- Hides one upright ear of a robot's waist yoke, and half of the gap between the waist and the pelvis below. An identical piece, turned half round, does the other side.
- Measure from the waist pitch axis: x sideways from the robot's middle plane, y to the back, z up.
- Ear: x 42 to 52. It is 70 mm wide at z -62 and tapers to a 30 mm radius round the axis. M3 threads in its outer face at y ±24, z -42.
- One ear has a 40 mm opening round the axis, which has to be covered.
- A swinging link fills the space between the ears to x 41, and down to z -41. Below z -51 a base of the ears' outline joins them.
- Pelvis cover: top at z -56, with a round opening of 129 mm about the upright waist axis. Its rim runs round the front only and ends at y 8; behind that the cover is open. The yoke turns ±60° above it.
- No load beyond handling; painted surface wanted.
- 200 pieces a year.

Nothing but handling loads this cover, and its shape joins a dome, a skirt and half a ring. PA12 printed from powder makes that in one piece, ready to sand and paint.

It fits over the ear with 0.4 mm of play at the edges, and lies 4 mm thick on the outer face. Beside the swinging link it starts at x 42.5, which leaves 1.5 mm. Over the axis a hollow dome rises to x 71 and covers the opening.

At the bottom a sill 7 mm high forms half of a 132 mm disc round the yoke. It overlaps the rim of the 129 mm opening by 1.5 mm. Being round, it keeps hiding the gap at the front as the waist turns, and it runs 1 mm above the pelvis cover. Behind y 8, where the rim ends, the gap under the sill stays open, which misses the brief. To close it, a second piece on the pelvis must carry the rim on round the back, with its top at z -56 too. The sill stops 0.15 mm short of the middle plane, which leaves a 0.3 mm seam between the cheeks.

Two sunk M3 screws hold it, each with 3 mm of nylon under its head.

The model, in CadQuery:

```python
"""Waist cheek. Covers one ear of the yoke; the two cheeks' sills make a ring over the pelvis."""

import math
import cadquery as cq

FAR = 500  # a cut that goes through all
WAIST_YAW_Z = 975
WAIST_PITCH_Z = 1037
SEAM = 0.3  # between covers
CLEARANCE = {3: 3.4}
HEAD = {3: (5.5, 3)}  # diameter, height

WAIST_FACE = 42
WAIST_EAR = 52
WAIST_BASE = WAIST_YAW_Z - WAIST_PITCH_Z
SILL_D, SILL_H = 132, 7
BOLT_D, BOLT_GRIP = 3, 3
BOLT_SEAT = WAIST_EAR + 3
BOLT_POINTS = [(y, -42) for y in (-24, 24)]


def polar(r, angle):
    return r * math.cos(math.radians(angle)), r * math.sin(math.radians(angle))


def belt(half_width, base, r, x0, x1):
    """A belt laid round a circle on the pitch axis and the two ends of a flat base, from x0 to x1."""
    turn = math.atan2(base, half_width) + math.acos(r / math.hypot(half_width, base))
    y, z = r * math.cos(turn), r * math.sin(turn)
    return (
        cq.Workplane("YZ", origin=(x0, 0, 0))
        .moveTo(-half_width, base)
        .lineTo(half_width, base)
        .lineTo(y, z)
        .threePointArc((0, r), (-y, z))
        .close()
        .extrude(x1 - x0)
    )


def dome(x, r, base_r, round_r):
    """A cone on the pitch axis, from the ear out to x, with a rounded rim."""
    return (
        cq.Workplane("XY")
        .polyline([(WAIST_EAR, 0), (x, 0), (x, r), (WAIST_EAR, base_r)])
        .close()
        .revolve(360, (0, 0, 0), (1, 0, 0))
        .faces(">X")
        .edges()
        .fillet(round_r)
    )


def oval(z, x0, x1, y0, y1, n):
    """A section at height z. n: 2 an ellipse, 3 full, 6 nearly square."""
    points = []
    for k in range(32):
        c, s = polar(1, 90 + 11.25 * (k + 0.5))
        size = (abs(c) ** n + abs(s) ** n) ** (1 / n)
        points.append(cq.Vector((x0 + x1 + c / size * (x1 - x0)) / 2, (y0 + y1 + s / size * (y1 - y0)) / 2, z))
    return cq.Wire.assembleEdges([cq.Edge.makeSpline(points, periodic=True, parameters=list(range(33)))])


def sections(rows, count):
    """Sections to loft, at even steps on curves through rows (z, x0, x1, y0, y1, n)."""
    steps = [math.hypot(b[0] - a[0], max(abs(v - u) for u, v in zip(a[1:5], b[1:5]))) for a, b in zip(rows, rows[1:])]
    rates = [[(v - u) / h for u, v in zip(a, b)] for a, b, h in zip(rows, rows[1:], steps)]
    slopes = [rates[0], *([2 * p * q / (p + q) if p * q > 0 else 0 for p, q in zip(a, b)] for a, b in zip(rates, rates[1:])), rates[-1]]
    out = []
    for i in range(count):
        s, k = i * sum(steps) / (count - 1), 0
        while k < len(steps) - 1 and s > steps[k]:
            s, k = s - steps[k], k + 1
        t, h = s / steps[k], steps[k]
        blend = lambda a, b, p, q: (1 - t) ** 2 * ((1 + 2 * t) * a + t * h * p) + t * t * ((3 - 2 * t) * b + (t - 1) * h * q)
        out.append(oval(*map(blend, rows[k], rows[k + 1], slopes[k], slopes[k + 1])))
    return out


cheek = belt(47, WAIST_BASE + 7, 41, WAIST_FACE + 0.5, WAIST_EAR + 4)
cheek = cheek.faces(">X").edges("not <Z").fillet(5)
cheek = cheek.union(dome(71, 19, 35, 10))

flare = cq.Solid.makeLoft(
    sections(((WAIST_BASE + 7, 44, 67, -42, 42, 2.6), (-46, 44, 62, -39, 39, 2.6), (-22, 44, 58, -30, 30, 2.6)), count=5)
)
cheek = cheek.union(cq.Workplane(obj=flare))

sill_y = math.sqrt((SILL_D / 2) ** 2 - (SEAM / 2) ** 2)
sill = (
    cq.Workplane("XY", origin=(0, 0, WAIST_BASE + 7))
    .moveTo(SEAM / 2, -sill_y)
    .threePointArc((SILL_D / 2, 0), (SEAM / 2, sill_y))
    .close()
    .extrude(SILL_H)
)
cheek = cheek.union(sill)

cheek = cheek.cut(belt(35.4, WAIST_BASE, 30.4, 0, WAIST_EAR))
cheek = cheek.cut(dome(68, 17, 27, 7))

# Clearance holes, counterbored from above the seat.
seats = cq.Workplane("YZ", origin=(BOLT_SEAT, 0, 0)).pushPoints(BOLT_POINTS)
cheek = cheek.cut(seats.circle(CLEARANCE[BOLT_D] / 2).extrude(-BOLT_GRIP))
cheek = cheek.cut(seats.circle(math.ceil(2 * HEAD[BOLT_D][0] + 1) / 4).extrude(FAR))

result = cheek
```
